A robot's lift-out box holds water, dust and a pump. This part closes the tank and pump room for good, and is what the owner lifts the box by.

- Datum: robot's centre on the floor; y rearward.
- The ABS box ends at z 70.5; the robot's lid lies at z 73.
- Rim: x ±97.4, y −43.4 to 48.9, walls 1.8 mm. Weld ridges, 0.7 mm wide and 0.4 mm high, run along the box's seam with this part.
- Partitions, 2.4 mm thick at the top: x −32, x 67 from the rear to y −2, and y 10 beside the pump.
- A separate lid covers the dust room: x −31.4 to 66.4, behind y 0. Its seal needs a front wall.
- Filler: a 14 mm hole at (−66, 14), for a plug with a 19.2 mm flange, 1 mm thick, and a 9 mm tab reaching 21 mm forward.
- In front, a deck recess spans x ±14 to y −55, its floor at z 63.5, with a catch window at x 6 to 13, whose top lies at z 71.6.
- The box must stay put, yet lift at a 5 to 10 N pull.
- 500,000 a year.

ABS, like the box, so the two can be welded watertight. 1.5 mm skirts inside tank and pump room centre the part. The plate's underside is flat along the seam, so that the box's 0.4 mm ridges meet it and melt on it. In grooves of their own shape they would have nothing left over to melt, and the weld wouldn't be sure to be tight.

The plate is 2 mm thick and ends 0.5 mm below the robot's lid. The grip is two hollows, 11 mm deep, with a 2.2 mm web between them for finger and thumb; nothing stands proud.

The latch is a 1.4 mm thick beam along the deck recess. Its barb reaches 1 mm under the deck with a 45° flank, so a pull on the grip releases it. About 19 mm from its root, 1 mm of bend needs some 1.8 N and strains the plastic by about 0.6%. On the 45° flank, a friction of 0.3 to 0.5, usual for dry ABS on the deck's PC-ABS, raises this to 3 to 5 N, and the box itself weighs about 2 N empty and 4 N full. The whole pull is thus an estimated 5 to 9 N, within the 10 N limit. A 2 mm beam would take 9 to 15 N at the latch and 11 to 19 N in all, and miss it.

The filler's flange lies sunk by 1 mm, with a 6 mm deep scoop under its tab for a fingertip. A 4 mm lip at y 0 backs the dust lid's seal. An open-and-shut mould forms it all.

The model, in build123d:

```python
"""Box top. It closes the tank and the pump's room, and carries the grip and the latch."""

import math
from build123d import *

DRAFT, DEEP = 1, 0.6  # degrees: usual, and on deep walls
DECK_Z = 73
BAY_X = 98
BAY_FRONT = -44
BAY_REAR = 50
BAY_Z = 18
BAY_CORNER = 10
BAY_LEAN, SLOPE = 3, 21  # the rear wall leans back; on the front slope y + z = SLOPE
PORT_Y = -22
RECESS_X, RECESS_Y, RECESS_Z, BARB_X = 14, -55, 63.5, (7, 12.5)  # for the latch of the box
BOX_Z, BOX_TOP, BOX_WALL, TANK_X, PUMP_X, PUMP_Y = 21.2, 70.5, 1.8, -32, 67, 10  # 0.2 l of water and 0.3 l of dust
DIVIDER = 3.4
DUST_Y = 0
DUST_SEAL = 3
GRIP_DEPTH = 11
FILLER_AT = (-66, 14)


def tan(angle):
    return math.tan(math.radians(angle))


def about(middle, width):
    return middle - width / 2, middle + width / 2


def rect(xs, ys, r=0):
    size = abs(xs[1] - xs[0]), abs(ys[1] - ys[0])
    with BuildSketch() as sketch, Locations((sum(xs) / 2, sum(ys) / 2)):
        RectangleRounded(*size, r) if r else Rectangle(*size)
    return sketch.sketch


def discs(d, *places):
    with BuildSketch() as sketch, Locations(*(places or [(0, 0)])):
        Circle(d / 2)
    return sketch.sketch


def oblong(length, width, at=(0, 0), angle=0):
    with BuildSketch() as sketch, Locations(at):
        SlotOverall(length, width, rotation=angle)
    return sketch.sketch


def outline(*points):
    """A polygon; a third number rounds that corner."""
    with BuildSketch() as sketch:
        Polygon(*[p[:2] for p in points], align=None)
        for x, y, r in (p for p in points if len(p) == 3):
            fillet(sketch.vertices().sort_by_distance((x, y, 0))[0], r)
    return sketch.sketch


def joined(*sketches, less=(), within=None):
    with BuildSketch() as sketch:
        add(sketches)
        if less:
            add(less, mode=Mode.SUBTRACT)
        if within:
            add(within, mode=Mode.INTERSECT)
    return sketch.sketch


ACROSS = Plane.YZ  # sketch x, y = y, z; extruded along x


def drafted(sketches, z0, z1, draft=DRAFT, on=Plane.XY):
    """Solids that have the sketches' size at z0 and narrow toward z1."""
    solids, way = [], Vector(0, 0, math.copysign(1, z1 - z0))
    for sketch in sketches if isinstance(sketches, list) else [sketches]:
        for face in sketch.faces():
            solid = Solid.extrude(face.moved(Pos(0, 0, z0)), (0, 0, z1 - z0))
            if draft:
                walls = [f for f in solid.faces() if abs(f.normal_at().Z) < 0.5]
                solid = solid.draft(walls, Plane((0, 0, z0), z_dir=way), draft)
            solids.append(solid.moved(on.location))
    return solids


def pad(sketches, z0, z1, draft=DRAFT, on=Plane.XY):
    add(drafted(sketches, z0, z1, draft, on))


def pocket(sketches, z0, z1, draft=DRAFT, on=Plane.XY):
    add(drafted(sketches, z0, z1, draft, on), mode=Mode.SUBTRACT)


def trim(sketches, z0, z1, draft=DRAFT, on=Plane.XY):
    add(drafted(sketches, z0, z1, draft, on), mode=Mode.INTERSECT)


def holes(d, places, z0, z1, on=Plane.XY):
    pocket(discs(d, *places), z0, z1, 0, on)


PORT_FACE = Plane((0, PORT_Y, SLOPE - PORT_Y), (-1, 0, 0), (0, 1, 1))  # z points into the bay, y up the slope


def bay(side=0, rear=0, slope=0, bottom=BAY_Z, top=DECK_Z):
    """The room of the bay, set in by so much at its sides, rear wall and slope."""
    rear_at = lambda z: BAY_REAR - rear - (DECK_Z - z) * tan(BAY_LEAN)
    front_at = lambda z: BAY_FRONT + side + (DECK_Z - z) * tan(DEEP)
    with BuildPart() as room:
        pad(rect(about(0, 2 * (BAY_X - side - (DECK_Z - top) * tan(DEEP))), (-60, 60)), top, bottom, DEEP)
        trim(outline((front_at(top), top), (rear_at(top), top), (rear_at(bottom), bottom), (front_at(bottom), bottom)), -110, 110, 0, ACROSS)
        fillet([e for e in room.edges() if abs(e.tangent_at().Z) > 0.9], BAY_CORNER - side)
        pocket(rect((-110, 110), (-60, 60)), slope, -60, 0, PORT_FACE)
    return room.part


BOX_SET_IN = 0.6, 1, 1.2  # from the bay's sides, rear wall and slope
LATCH_ROOT = -9.5
LATCH_Y = (RECESS_Y + 0.5, RECESS_Y + 1.9)  # a thin beam, so that the box lifts at less than 10 N
DIVIDER_EDGE = DIVIDER / 2 - (BOX_TOP - BOX_Z) * tan(DEEP)  # half its thickness at the top
DUST_X = TANK_X - DIVIDER_EDGE + BOX_WALL, PUMP_X + DIVIDER_EDGE - BOX_WALL  # where the box's top ends on the dividers, a full wall's width from their far sides


def before_rear_wall(gap, z):
    """The y that lies so far in front of the inside of the box's rear wall, at a height."""
    return BAY_REAR - (DECK_Z - z) * tan(BAY_LEAN) - BOX_SET_IN[1] - BOX_WALL - gap


def dust_opening(inset):
    """The opening that the dust lid plugs."""
    return (TANK_X + DIVIDER_EDGE + inset, PUMP_X - DIVIDER_EDGE - inset), (DUST_Y + inset, before_rear_wall(inset, BOX_TOP - DUST_SEAL / 2))


def box_body(inset=0, top=BOX_TOP):
    return bay(*[v + inset for v in BOX_SET_IN], BOX_Z + inset, top)


def box_rim(inset=0):
    face = box_body(inset).faces().sort_by(Axis.Z)[-1]
    return face.moved(Pos(0, 0, -BOX_TOP))


def grip(length, width, at):
    """Two hollows for finger and thumb, side by side, with a web between them."""
    low = BOX_TOP + 2 - GRIP_DEPTH
    pad(oblong(length, width, at), BOX_TOP, low - 1.6)
    pocket(joined(oblong(length - 3.2, width - 3.2, at), less=[rect(about(at[0], 2.2), about(at[1], width))]), BOX_TOP + 2, low)


def filler_flange(grow=0):
    """With a tab to pull it by."""
    return joined(discs(19.2 + 2 * grow), rect((-4.5 - grow, 4.5 + grow), (-21 - grow, 0), 3))


top, low, front = BOX_TOP + 2, RECESS_Z + 0.8, BAY_FRONT + 0.2
scoop = lambda grow: rect(about(FILLER_AT[0], 16 + 2 * grow), (FILLER_AT[1] - 35 - grow, FILLER_AT[1] - 12 + grow), 5 + grow)
# latch: a beam along the recess; its barb catches under the deck with a 45 degree flank, and lets go at a pull on the grip
latch = joined(rect((-RECESS_X + 1, BARB_X[1]), LATCH_Y), rect((-RECESS_X + 1, LATCH_ROOT), (LATCH_Y[0], front)))
barb = outline((LATCH_Y[0] + 0.4, BOX_TOP + 1.9), (RECESS_Y - 1, BOX_TOP), (LATCH_Y[0] + 0.4, BOX_TOP - 4.5))
with BuildPart() as cover:
    # plate, flat along the seam, where the box's weld ridges melt on it
    pad(joined(box_rim(), rect((-RECESS_X + 1, RECESS_X - 1), (-46.7, -40)), latch, less=[rect(DUST_X, (DUST_Y, 60))]), BOX_TOP, top, 0)
    for xs, y in (((-100, TANK_X - DIVIDER_EDGE - 0.15), -38), ((PUMP_X + DIVIDER_EDGE + 0.15, 100), PUMP_Y + DIVIDER_EDGE + 0.15)):
        room = lambda inset: joined(box_rim(BOX_WALL + 0.1 + inset), within=rect((xs[0] + inset, xs[1] - inset), (y + inset, 60)))
        pad(joined(room(0), less=[room(1.2)]), BOX_TOP, BOX_TOP - 1.5, 0)
    pad(rect(dust_opening(0.15)[0], (DUST_Y - 1.6, DUST_Y)), BOX_TOP, BOX_TOP - 4)
    grip(52, 24, (0, -18))
    pad(latch, BOX_TOP, low, DEEP)
    pad(barb, BARB_X[0], BARB_X[1] - 0.3, 0, ACROSS)
    # filler, with a scoop under the plug's tab
    pad(scoop(1.6), BOX_TOP, top - 7.6)
    pocket(scoop(0), top, top - 6)
    holes(14, [FILLER_AT], BOX_TOP, top)
    pocket(filler_flange(0.4).moved(Pos(*FILLER_AT)), top, top - 1, 0)

result = cover.part
```
